Three of these hold a control box beside the upright of a welding positioner. The upright is 4 mm steel and the box's wall 1.2 mm, both with 6.6 mm holes; from the tilt axis the holes lie 21 mm in front at 52 and 186 mm down, and 76 mm behind at 186 mm down. Parts on the upright stand out by up to 21 mm, and at least 30 mm between upright and box is wanted for air. The box weighs about 3 kg, someone may press down on its outer edge with 150 N, 140 mm from the upright, and 1,800 pieces are needed a year.

At 1,800 a year this should be a part that a lathe finishes from bar in a minute or so. Bright 11SMnPb30 of 14 mm already has its outside diameter, and its short chips suit the tapping. Each piece is sawn, faced, chamfered and tapped at both ends.

A length of 36 mm clears the parts on the upright by 15 mm and keeps the wanted air gap.

Both ends have an M6 thread 13 mm deep. The tap drill's full diameter goes 16 mm in from each side, so about 1 mm of solid steel remains between the drill points and neither screw can run into the other.

A person leaning on the box, plus its weight, gives about 24 N m. Over the 134 mm between upper and lower holes that is a pull of some 180 N, little for an M6 screw. The 14 mm end also spreads the clamping force on the thin wall.

The model, in FreeCAD:

```python
"""Box standoff."""

import FreeCAD as App
import Part
from FreeCAD import Vector

PITCH = {3: 0.5, 4: 0.7, 5: 0.8, 6: 1.0, 8: 1.25}
STANDOFF_D, STANDOFF_L, STANDOFF_TAP = 14, 36, 13


def sleeve(outside, length, chamfer=0.5):
    body = Part.makeCylinder(outside / 2, length)
    rims = [e for e in body.Edges if isinstance(e.Curve, Part.Circle)]
    return body.makeChamfer(chamfer, rims)


def drill_depth(size, thread):
    """How deep the tap drill's full diameter goes in a blind hole."""
    return thread + 3 * PITCH[size]


def tapped(body, size, thread, face, way):
    """Blind tapped holes that start at face and run along way (+1 or -1)."""
    start, along = Vector(0, 0, face), Vector(0, 0, way)
    body = body.cut(Part.makeCylinder(size / 2, thread, start, along))
    return body.cut(Part.makeCylinder((size - PITCH[size]) / 2, drill_depth(size, thread), start, along))


standoff = sleeve(STANDOFF_D, STANDOFF_L)
standoff = tapped(standoff, 6, STANDOFF_TAP, 0, 1)
standoff = tapped(standoff, 6, STANDOFF_TAP, STANDOFF_L, -1)

result = standoff
Part.show(result)
```
